- Keeps 24 test tubes of 12 or 13 mm diameter upright, and is what the user holds to lift the whole rack.
- Datum: centre of the shelf, x along, y across.
- Tubes: two rows at y = ±21, twelve in each, 19.5 apart, symmetrical about x = 0. They are dropped in from above.
- Posts, 10 mm in diameter, pass through at (-97.5, -8), (0, 8) and (97.5, -8). Clips on each post leave a 3.0 mm gap for the shelf, 3.4 with play.
- Rack with full tubes: about 6 N, lifted by two fingers.
- Chamber 240 × 76 inside. A fitting 17 wide, centred on y = 0, stands 10 proud of the wall at x = +120.
- Methanol, acetonitrile, ethanol, water.
- 500 a year.

The clips set the thickness at 3 mm, so the question is whether a perforated 3 mm sheet can carry the rack. Two 20 mm finger holes at x = ±30 sit between the rows, each taking 3 N. The weakest section runs through a finger hole and two tube holes, where 27 mm of sheet is left. With 1.5 N on each end post, bending there is 1.5 × 68 / 40 = 2.5 MPa, easy for PP.

PP also stands the solvents, and the sheet is simply routed.

Tube holes of 13.5 mm give a 13 mm tube 0.5 mm of play. A 12 mm tube has 1.5 mm and leans a little, which is the price of one shelf for both. Post holes are 10.4 mm.

All the top edges have a 0.5 mm chamfer, which guides tubes in. The outline, 238 × 74 mm, has a 24 × 11 mm notch to pass the fitting.

CAD program (build123d, mm):

```python
"""Shelf."""

from build123d import *

PORT_COUNT, PITCH, ROW_Y = 12, 19.5, 21
PLATE_L = 238
PLATE_W = 74
PLATE_R = 3
SHELF_T = 3
TUBE_HOLE, SHELF_LEAD = 13.5, 0.5  # for 12 and 13 mm tubes
FINGER_HOLE, FINGER_X = 20, 30
NOTCH_W, NOTCH_DEPTH, NOTCH_R = 24, 11, 6  # passes the fitting on the chamber's wall and keys the rack
POST_HOLE = 10.4
POST_Y = 8
PORTS = [((i - (PORT_COUNT - 1) / 2) * PITCH, y) for y in (-ROW_Y, ROW_Y) for i in range(PORT_COUNT)]
POST_X = (PORT_COUNT / 2 - 1) * PITCH  # between the last two tubes
POSTS = [(-POST_X, -POST_Y), (0, POST_Y), (POST_X, -POST_Y)]
FINGER_HOLES = [(-FINGER_X, 0), (FINGER_X, 0)]


def rack_plate():
    """Outline of the rack's plates; all pass the fitting on the chamber's wall."""
    with BuildSketch() as plate:
        RectangleRounded(PLATE_L, PLATE_W, PLATE_R)
        with Locations((PLATE_L / 2, 0)):
            RectangleRounded(2 * NOTCH_DEPTH, NOTCH_W, NOTCH_R, mode=Mode.SUBTRACT)
    return plate.sketch


tube_hole = TUBE_HOLE

with BuildPart() as shelf:
    extrude(rack_plate(), SHELF_T, dir=(0, 0, 1))
    for places, d in (PORTS, tube_hole), (POSTS, POST_HOLE), (FINGER_HOLES, FINGER_HOLE):
        with Locations(places):
            Hole(d / 2)
    chamfer(shelf.faces().sort_by(Axis.Z)[-1].edges(), SHELF_LEAD)

result = shelf.part
```
